The thigh cuff on our walking trainer closes with a 50 mm strap that runs through a welded wire loop. What ties that loop to the cuff's leather band is still open, and it is yours. The loop's wire is 2.6 mm thick and leaves 53 mm of width inside. The band is 2 mm thick and curves at 66 mm outside radius. One tubular rivet of 4 mm, with a 9 mm cap, may go through the band, and the wire should lie about 12 mm from it. Stitching to the band is possible too. Expect up to 60 N of pull, thousands of openings, and sweat. The loop must be free to tip as the strap is threaded, and nothing hard may stick up beside the hand. Sixty a year.

A loop that has to tip and lie softly is best held by cloth. The tab is 50 mm webbing, 1.5 mm thick, the same width as the strap, so the pull spreads across the whole loop and 1.5 mm of room is left at each side.

A piece about 44 mm long is folded round the wire. The fold has a 1.5 mm inside radius, so its 3 mm eye lets the 2.6 mm wire turn. Behind the wire the upper layer comes down at 35° and lies on the lower one.

Both layers have a 4.2 mm hole, 12 mm from the fold, so one rivet closes the eye and fixes the tab to the band. The ends lie 6 mm beyond the rivet, one over the other, which leaves cloth for the stitches that keep the tab from turning. Their corners are rounded to 5 mm so that they don't lift or fray first.

The model, in build123d:

```python
"""Wide tab."""

import math
from build123d import *

CLEAR = {3: 3.4, 4: 4.5, 5: 5.5, 6: 6.6}
CUFFS = {"thigh": (66, 72, 50, 86), "calf": (53, 47, 25, -133), "ankle": (39, 44, 25, -322)}
CUFF_FLAT, CUFF_PITCH, CUFF_GAP, CUFF_TAB_AT, CUFF_NOSE = 20, 25, (60, 68), 40, 8
CUFF_RIVET_AT, CUFF_RIVET_EDGE = 19, 7.5  # degrees along the bracket's wing, and the rivet's distance from its edges
BRACKET_T, BAND_T, FOAM_T, WEB_T, FOLD_R = 2, 2, 5, 1.5, 1.5
TAB_FLAT = 12
TAB_REACH = 12
LOOP_SPAN = 12
RIVET_HOLE = 4.2
FOLD_DIP, FOLD_GAP = 35, 0.2  # folded webbing comes down on itself at that angle


def polar(r, degrees, about=(0, 0)):
    return about[0] + r * math.cos(math.radians(degrees)), about[1] + r * math.sin(math.radians(degrees))


def cross_bore(start, way, d, length, mode=Mode.SUBTRACT):
    add(Solid.make_cylinder(d / 2, length, Plane(start, z_dir=way)), mode=mode)


def walk(steps, t, way=1, start=0.0):
    """Both faces of a strip that leaves its base flat along way * X. A step is a length, or (inside radius, angle), + folding up."""
    at, heading, runs = (0.0, 0.0), 0.0, []
    for step in steps:
        if isinstance(step, tuple):
            r, angle = step
            sign = math.copysign(1, angle)
            under = r + t if angle > 0 else r
            centre = polar(sign * under, heading + 90, at)
            stations = [(polar(sign * under, heading + angle * k / 2 - 90, centre), heading + angle * k / 2) for k in range(3)]
        else:
            stations = [(at, heading), (polar(step, heading, at), heading)]
        at, heading = stations[-1]
        runs.append([[(way * (start + x), z) for x, z in (polar(lift, h + 90, p) for p, h in stations)] for lift in (0, t)])
    return runs


def strip(t, width, flat, back=(), on=()):
    """A strip along X, its base flat about the origin with the underside at z = 0; back and on are the steps toward -X and +X."""
    with BuildSketch(Plane.XZ, mode=Mode.PRIVATE) as sketch:
        with BuildLine():
            for way, steps in ((-1, back), (1, on)):
                runs = walk([flat / 2, *steps], t, way)
                for points in (face for run in runs for face in run):
                    ThreePointArc(*points) if len(points) == 3 else Line(*points)
                Line(runs[-1][0][-1], runs[-1][1][-1])
        make_face()
    return Solid.extrude(sketch.sketch.face().moved(Pos(0, -width / 2, 0)), (0, width, 0))


def strip_point(t, flat, steps, way=1):
    """The end of those steps: a plane on the underside there, Z through the strip."""
    under, over = (face[-1] for face in walk([flat / 2, *steps], t, way)[-1])
    return Plane((under[0], 0, under[1]), x_dir=(0, 1, 0), z_dir=(over[0] - under[0], 0, over[1] - under[1]))


DIP_RUN = round(((2 * FOLD_R + WEB_T) * math.cos(math.radians(FOLD_DIP)) - WEB_T - FOLD_GAP) / math.sin(math.radians(FOLD_DIP)), 3)
DIP_REACH = (2 * FOLD_R + WEB_T) * math.sin(math.radians(FOLD_DIP)) + DIP_RUN * math.cos(math.radians(FOLD_DIP))


def doubled(length):
    """The steps of webbing that folds round a bar, comes down on itself, and lies there until that far from the bar."""
    return [(FOLD_R, 180 + FOLD_DIP), DIP_RUN, (FOLD_R, -FOLD_DIP), length - DIP_REACH]


def band_width(size):
    return max(CUFFS[size][1] - 9, 38)


def wing_rivets(size):
    """Which wing of the bracket, and where across it."""
    return [(way, s * (band_width(size) / 2 - CUFF_RIVET_EDGE)) for way in (-1, 1) for s in (-1, 1)]


def cuff_layers(size):
    """Bracket, band, pad, strap and tab of one cuff."""
    r, width, web, _ = CUFFS[size]
    screws, wing = [s * CUFF_PITCH / 2 for s in (-1, 1)], [(r, -CUFF_RIVET_AT - round(math.degrees(CUFF_RIVET_EDGE / r)))]

    def rivets(inside):
        return [(way, [(inside, -CUFF_RIVET_AT)], y, RIVET_HOLE) for way, y in wing_rivets(size)]

    def hoop(t, outer, wide, short, holes=()):
        return dict(t=t, width=wide, flat=CUFF_FLAT, on=[(outer - t, short - CUFF_GAP[0])], back=[(outer - t, -180), CUFF_FLAT, (outer - t, CUFF_GAP[1] + short - 180)],
                    holes=[*[(0, 0, y, 11) for y in screws], *holes], noses=dict.fromkeys((-1, 1), CUFF_NOSE - short))

    reach, fold = 180 - loop_bars(size)[2], TAB_REACH - TAB_FLAT / 2
    return dict(
        bracket=dict(t=BRACKET_T, width=band_width(size), flat=CUFF_FLAT, back=wing, on=wing, holes=[(0, 0, y, CLEAR[5]) for y in screws] + rivets(r), noses={-1: 3, 1: 3}),
        band=hoop(BAND_T, r, band_width(size), 3, [*rivets(r - BAND_T), (1, [(r - BAND_T, -CUFF_TAB_AT)], 0, RIVET_HOLE)]),
        pad=hoop(FOAM_T, r - BAND_T, width, 0),
        strap=dict(t=WEB_T, width=web, flat=CUFF_FLAT, on=[(r, reach), (FOLD_R, -180), (fold_back_radius(r), -CUFF_RETURN)]),
        tab=dict(t=WEB_T, width=web, flat=TAB_FLAT, on=[fold, *doubled(TAB_REACH + TAB_FLAT / 2)], holes=[(0, 0, 0, RIVET_HOLE), (1, [fold, *doubled(TAB_REACH)], 0, RIVET_HOLE)], noses={-1: 5, 1: 5}))


CUFF_RETURN = 80  # the strap's end is laid back on itself; the hook and loop that holds it is left as a gap


def fold_back_radius(r):
    return round(r + WEB_T + 2 * FOLD_R - (2 * FOLD_R - 0.8) / (1 - math.cos(math.radians(CUFF_RETURN))), 1)


def loop_bars(size):
    """The loop's two bars as (x, z) about the front arc's centre, and the angle at which the second lies."""
    lift = CUFFS[size][0] + WEB_T + FOLD_R
    first = polar(TAB_REACH, -CUFF_TAB_AT, polar(lift, 90 - CUFF_TAB_AT))
    far = math.hypot(*first)
    angle = math.degrees(math.atan2(*first) + math.acos((far**2 + lift**2 - LOOP_SPAN**2) / (2 * far * lift)))
    return first, polar(lift, 90 - angle), round(angle, 1)


spec = cuff_layers("thigh")["tab"]

t, flat = spec["t"], spec["flat"]
with BuildPart() as part:
    add(strip(t, spec["width"], flat, spec.get("back", ()), spec.get("on", ())))
    for way, steps, y, d in spec.get("holes", ()):
        spot = strip_point(t, flat, steps, way) if way else Plane((steps, 0, 0))
        cross_bore(spot.origin + Vector(0, y, 0) - spot.z_dir, spot.z_dir, d, t + 2)
    for way, r in spec.get("noses", {}).items():
        end = strip_point(t, flat, spec.get("on" if way > 0 else "back", ()), way)
        middles = [end.origin + end.z_dir * t / 2 + Vector(0, s * spec["width"] / 2, 0) for s in (-1, 1)]
        fillet([e for e in part.edges() if any((e.center() - at).length < 0.01 for at in middles)], r)

result = part.part
```
